A technician reads a port's state from a triangular window, 2.5 mm wide and 2.8 high, in a 0.25 plate at the mouth of a transceiver cage, but the LED sits on the board, 51.0 behind the mouth, and is up to 1.0 tall. With the column's middle and the board's face as datum, the window's centre is 5.1 to the right and 12.7 up, and the LED's is 6.0 to the right. The holder's face lies 5.2 to the right, with holes of 1.5, 4.2 deep, at height 12.7: a round one at 35 back, and one at 17 lengthened by 0.25 each way. The cage wall is 7.0 to the right, and a groove from 49.5 to 52.5, its bottom 5.15 to the right, leads down to the LED; it gets as hot as 105 °C, and 400,000 are needed yearly.

Light has to go up, turn once and run forward, which a single clear moulding can do. Polycarbonate stands the 105 °C, and it reflects fully beyond about 39 degrees, so a plain 45 degree facet over the leg turns the light without a coating. The mould is polished.

The bar is 1.6 x 2.8 and fills 5.2 to 6.8 to the right, 0.2 clear of the wall. Its leg drops in the groove to 1.2 above the board, 0.2 over the tallest LED. From 12 mm back the head widens inward to cover the window, and ends 0.4 behind the plate.

Two pegs of 1.53, chamfered 0.3 at their ends, press into the 1.5 holes. The round hole sets the length, and the lengthened one lets the bar grow in heat. The sides have 1 degree of draft from the flat outer face.

The model, in FreeCAD:

```python
"""Right light pipe."""

import math

import FreeCAD as App
import Part
from FreeCAD import Vector

T = 0.25
PLAY = 0.2  # between pieces that slide or snap together
TIGHT = 0.03
PORT_H = 8.95
BAND = 7
HEIGHT = 2 * (T + PORT_H) + BAND
MID = HEIGHT / 2
ARROW_Y = 5.1
ARROW_W = 2.5
ARROW_H = 2.8
DRAFT = 0.5
PEG_L = 2.2
PIPE_Y, PIPE_W, PIPE_H, LEG_X, LED_ROOM, HEAD_L = 5.2, 1.6, ARROW_H, 49.6, 1.2, 12
PEG_X = (17, 35)
PEG_D = 1.5
PEG_LEAD = 0.3


def polygon(points):
    """The flat face with these corners."""
    return Part.Face(Part.makePolygon(points + points[:1]))


def make_pipe(side):
    """Leads the light of an LED on the board to the triangular window in the plate; two pegs are pressed into the holder."""
    low, high, front, rear = MID - PIPE_H / 2, MID + PIPE_H / 2, T + 2 * PLAY, LEG_X + PIPE_H
    outer, inner = PIPE_Y + PIPE_W, ARROW_Y - ARROW_W / 2
    inset = (outer - inner) * math.tan(math.radians(2 * DRAFT))
    miter = inset * math.tan(math.radians(22.5))

    # the 45 degree facet turns the light forward
    base = [
        Vector(front, outer, LED_ROOM),
        Vector(rear, outer, LED_ROOM),
        Vector(rear, outer, low),
        Vector(LEG_X, outer, high),
        Vector(front, outer, high),
    ]
    end = [
        Vector(front + inset, inner, LED_ROOM + inset),
        Vector(rear - inset, inner, LED_ROOM + inset),
        Vector(rear - inset, inner, low - miter),
        Vector(LEG_X - miter, inner, high - inset),
        Vector(front + inset, inner, high - inset),
    ]
    sides = [polygon([base[i - 1], base[i], end[i], end[i - 1]]) for i in range(len(base))]
    pipe = Part.Solid(Part.Shell([polygon(base), polygon(end)] + sides))

    # the room below the arm and in front of the leg, with a conical inner corner
    below_arm = polygon([
        Vector(0, outer, 0),
        Vector(0, outer, low),
        Vector(0, inner, low + inset),
        Vector(0, inner, 0),
    ]).extrude(Vector(LEG_X, 0, 0))
    before_leg = polygon([
        Vector(0, outer, 0),
        Vector(LEG_X, outer, 0),
        Vector(LEG_X + inset, inner, 0),
        Vector(0, inner, 0),
    ]).extrude(Vector(0, 0, low))
    corner = polygon([
        Vector(LEG_X, outer, low),
        Vector(LEG_X, inner, low),
        Vector(LEG_X + inset, inner, low),
    ]).revolve(Vector(LEG_X, outer, low), Vector(0, -1, 0), 90)

    # the head widens to its window
    relief = polygon([
        Vector(front, inner, 0),
        Vector(rear, inner, 0),
        Vector(rear, PIPE_Y, 0),
        Vector(HEAD_L, PIPE_Y, 0),
    ]).extrude(Vector(0, 0, HEIGHT))

    pegs = []
    radius = (PEG_D + TIGHT) / 2
    shank = PEG_L - PEG_LEAD
    for x in PEG_X:
        pegs.append(Part.makeCylinder(radius, shank, Vector(x, PIPE_Y, MID), Vector(0, -1, 0)))
        pegs.append(Part.makeCone(radius, radius - PEG_LEAD, PEG_LEAD, Vector(x, PIPE_Y - shank, MID), Vector(0, -1, 0)))

    pipe = pipe.cut(below_arm).cut(before_leg).cut(corner).cut(relief)
    pipe = pipe.multiFuse(pegs).removeSplitter()
    return pipe if side > 0 else pipe.mirror(Vector(0, 0, 0), Vector(0, 1, 0))


result = make_pipe(-1)
Part.show(result)
```
